- Datum: the rear face of this conductor on the axis of its cable clamp. "Inward" is toward the switch's middle; sizes in mm.
- It leads 80 A from a cable to one break of a load switch, at no more than 3.5 A/mm², and 1.5 kA for one second.
- Clamp: an M5 screw presses on the front. A sliding cage, 11 wide inside and 12 long, presses the cable on the rear with 2 kN.
- Contact tip: 6 across, facing rearward, seated 19.5 inward and 12.9 forward. It is pushed forward with 14 N. If both breaks of the pole have welded, it is pulled back with about 375 N.
- Housing: a rear support 6.2 to 9.2 inward, a front seat 18 inward, and an end wall with a pocket reaching 7.2 outward.
- A steel arc chute, 2.9 to 10.9 forward, ends 13.3 inward. The arc needs a gap outside it.
- 300,000 a year.

A strip bent twice joins the two levels without a joint. It is stamped from 2.5 mm copper and silver plated.

- **Section:** 10.4 x 2.5 = 26 mm², so 80 / 26 = 3.1 A/mm². The width leaves 0.3 mm on each side in the cage.
- **Riser:** its inner face stands 11.5 mm inward, which leaves 1.8 mm to the arc chute. The inside bend radius is 2 mm.
- **Tip end:** it runs 0.5 mm past the tip, enough of a rim for brazing.
- **Clamp end:** screw and cable press on the same axis, so their 2 kN does not bend the strip. The end stands 7.1 mm outward, in the wall's pocket. There it cannot tip forward when a welded contact pulls the other end back.
- **Welded contact:** 375 N on the 10.3 mm lever to the rear support gives 375 x 10.3 / 10.8 = 358 MPa. That is slightly above the yield of ordinary hard copper, so this case must be tested.

CAD program (FreeCAD, mm):

```python
"""Fixed contact. Origin on the clamping face, under the terminal screw"""

import FreeCAD as App
import Part
from FreeCAD import Vector

BAR_W, BAR_T, BAR_R = 10.4, 2.5, 2
BAR_END, RISER_Y, BAR_TIP, BAR_Z, CONTACT_Z = 36.6, 18, 6.5, 19.1, 32
TERMINAL_Y = 29.5

end = BAR_END - TERMINAL_Y
riser = RISER_Y - TERMINAL_Y
tip = BAR_TIP - TERMINAL_Y
top = CONTACT_Z - BAR_Z

outline = [(end, 0), (riser, 0), (riser, top), (tip, top),
           (tip, top + BAR_T), (riser + BAR_T, top + BAR_T), (riser + BAR_T, BAR_T), (end, BAR_T)]
points = [Vector(-BAR_W / 2, y, z) for y, z in outline]
contact = Part.Face(Part.makePolygon(points + points[:1])).extrude(Vector(BAR_W, 0, 0))


def round_bends(shape, corners, radius):
    """Round the edges across the strip at the given (y, z) corners."""
    edges = [e for e in shape.Edges
             if any(e.CenterOfMass.distanceToPoint(Vector(0, y, z)) < 0.001 for y, z in corners)]
    return shape.makeFillet(radius, edges)


# Inside and outside of the two bends
contact = round_bends(contact, [(riser + BAR_T, BAR_T), (riser, top)], BAR_R)
contact = round_bends(contact, [(riser, 0), (riser + BAR_T, top + BAR_T)], BAR_R + BAR_T)

result = contact
Part.show(result)
```
